People work beside this vehicle's wheels, and the rail keeps their shoes from going under one. It spans the ends of two round bars, 20 mm thick, that pass in front of and behind the wheel, 105 mm either side of its axis and 64 mm below it. Each bar's end is tapped M6 and lies 56 mm out from the wheel's middle plane; turning parts of the wheel reach 53 mm. The vehicle's width allows 100 mm. The floor is 106 mm below the axis, and below the wheel's axis the guard's lower edge must come within 15 mm of it without touching. A foot may press down with 1,000 N anywhere. Each vehicle has four wheels, so 200 are needed a year.

A straight rail between the bars would leave a gap of about 30 mm above the floor, enough for a toe. So the rail is a bow that hangs 20 mm lower in the middle, and its lower edge comes to 11 mm from the floor.

It is laser-cut flat from 8 mm S235 plate and needs no bending. The band is 22 mm wide with round ends. Standing on edge, it is stiff against a foot: 1,000 N in the middle of the 210 mm span makes 52 Nm, and on a section of 8 × 22 mm that is 81 MPa.

Each end has one hole for an M6 countersunk screw into the bar, so nothing stands out to catch a trouser leg. The 22 mm width leaves about 4 mm round the screw's head. The inside face rests on the bars' ends and runs 3 mm clear of the wheel.

The model, in FreeCAD:

```python
"""Guard rail. The origin is on the wheel's axis, with y up; z points away from the wheel, and z = 0 is the inside face, on the bars' ends, 56 mm out from the wheel's middle plane."""

import FreeCAD as App
import Part
from FreeCAD import Vector

CLEARANCE = {3: 3.4, 4: 4.5, 5: 5.5, 6: 6.6, 8: 9, 10: 11}
SUNK_HEAD = 2.24  # ISO 10642 head, in thread diameters
GUARD_T = 8
BAR_X = 105
BAR_DROP = 64
RAIL_W = 22
RAIL_SAG = 20


def hole(d, depth, mouth):
    """A hole going down from z = 0, with a 90 degree mouth."""
    mouth_depth = (mouth - d) / 2
    shank = Part.makeCylinder(d / 2, depth - mouth_depth, Vector(0, 0, -depth))
    cone = Part.makeCone(d / 2, mouth / 2, mouth_depth, Vector(0, 0, -mouth_depth))
    return shank.fuse(cone)


def countersunk(d, depth):
    return hole(CLEARANCE[d], depth, SUNK_HEAD * d)


BAR_PLACES = [(side * BAR_X, -BAR_DROP) for side in (1, -1)]

right, left = [Vector(x, y, 0) for x, y in BAR_PLACES]
middle = Vector(0, -BAR_DROP - RAIL_SAG, 0)
radius = (BAR_X**2 + RAIL_SAG**2) / (2 * RAIL_SAG)
center = middle + Vector(0, radius, 0)

# half the rail's width, square to the middle arc at each end
half_w = RAIL_W / 2
out_right = (right - center) * (half_w / radius)
out_left = (left - center) * (half_w / radius)
out_middle = Vector(0, -half_w, 0)

# the round ends' tips, along the middle arc
tip_right = right + Vector(-out_right.y, out_right.x, 0)
tip_left = left + Vector(out_left.y, -out_left.x, 0)

profile = Part.Wire([
    Part.Arc(left + out_left, middle + out_middle, right + out_right).toShape(),
    Part.Arc(right + out_right, tip_right, right - out_right).toShape(),
    Part.Arc(right - out_right, middle - out_middle, left - out_left).toShape(),
    Part.Arc(left - out_left, tip_left, left + out_left).toShape(),
])
rail = Part.Face(profile).extrude(Vector(0, 0, GUARD_T))

for x, y in BAR_PLACES:
    rail = rail.cut(countersunk(6, GUARD_T).translated(Vector(x, y, GUARD_T)))

result = rail.removeSplitter()
Part.show(result)
```
